Two doors close the front of a transporter's power housing. Design the wall they close against.

Datum: the wall's centre line, and the housing's floor line for height. The wall fits between side walls 2,730 mm apart, from 125 to 950 up.
- Each door covers 2 to 1,330 from the centre, 190 to 935 up, and weighs 38 kg. It stands 2 off the wall and is 4 thick.
- An 8 mm wide foam strip on the door must land on the wall all round.
- Hinges take M6 screws 1,353 from the centre, 18 above and below heights 290, 605 and 858.
- Each latch's tongue grips 16 behind the door's outer face and reaches to 12 from the centre.
- A contact strip at 150 up has M6 screws at 0, ±600 and ±1,285. Its 5 mm lead enters behind it, 300 right of centre as seen from the front.

The largest unit to pass inside is 1,060 × 300. Four a year.

The latch fixes the thickness. Its tongue grips 16 mm behind the door's face; less the 4 mm door and the 2 mm gap, the wall must be 10 mm. I laser-cut it in one piece from S235, so both openings, the hinge screws and the strip's screws keep their places relative to each other.

Each opening is 1,285 × 705 mm, which passes the 1,060 mm unit. It starts 35 mm from the centre, so a 70 mm post remains between the doors, and each tongue hooks 23 mm behind it.

The doors overlap their openings by 10 mm at the hinges, 20 mm above and below and 33 mm at the post. The 8 mm foam therefore lands on steel all round.

At the hinge side, 45 mm of plate remains for the screws. Twelve hinge threads and five for the contact strip are M6, tapped through the plate. A 20 mm hole passes the strip's lead.

CAD program (CadQuery, mm):

```python
"""Door frame."""

import cadquery as cq

TRUNK_X = 300
MODULE_W = 2750
SKIN_T = 10
INNER_W = MODULE_W - 2 * SKIN_T
FACE_Z = (125, 950)
DOOR_X = (2, 1330)
OPENING_X = (35, 1320)
OPENING_Z = (210, 915)
HINGE_Z = (290, 605, 858)
HINGE_HOLES = [(22, -18), (22, 18)]
EDGE_Z = 150
EDGE_SCREWS = (-1285, -600, 0, 600, 1285)

HINGE_X = DOOR_X[1] + 1
FRAME_TAPS = [(side * (HINGE_X + x), z + v) for side in (-1, 1) for z in HINGE_Z for x, v in HINGE_HOLES]
EDGE_TAPS = [(x, EDGE_Z) for x in EDGE_SCREWS]

openings = (
    cq.Workplane("XY")
    .pushPoints([(side * sum(OPENING_X) / 2, sum(OPENING_Z) / 2) for side in (-1, 1)])
    .rect(OPENING_X[1] - OPENING_X[0], OPENING_Z[1] - OPENING_Z[0])
    .extrude(SKIN_T)
    .edges("|Z")
    .fillet(12)
)

frame = (
    cq.Workplane("XY")
    .moveTo(0, sum(FACE_Z) / 2)
    .rect(INNER_W, FACE_Z[1] - FACE_Z[0])
    .extrude(SKIN_T)
    .cut(openings)
)
taps = cq.Workplane("XY").pushPoints(FRAME_TAPS + EDGE_TAPS).circle(6 / 2).extrude(SKIN_T)
trunk = cq.Workplane("XY").moveTo(TRUNK_X, EDGE_Z).circle(20 / 2).extrude(SKIN_T)

result = frame.cut(taps).cut(trunk)
```
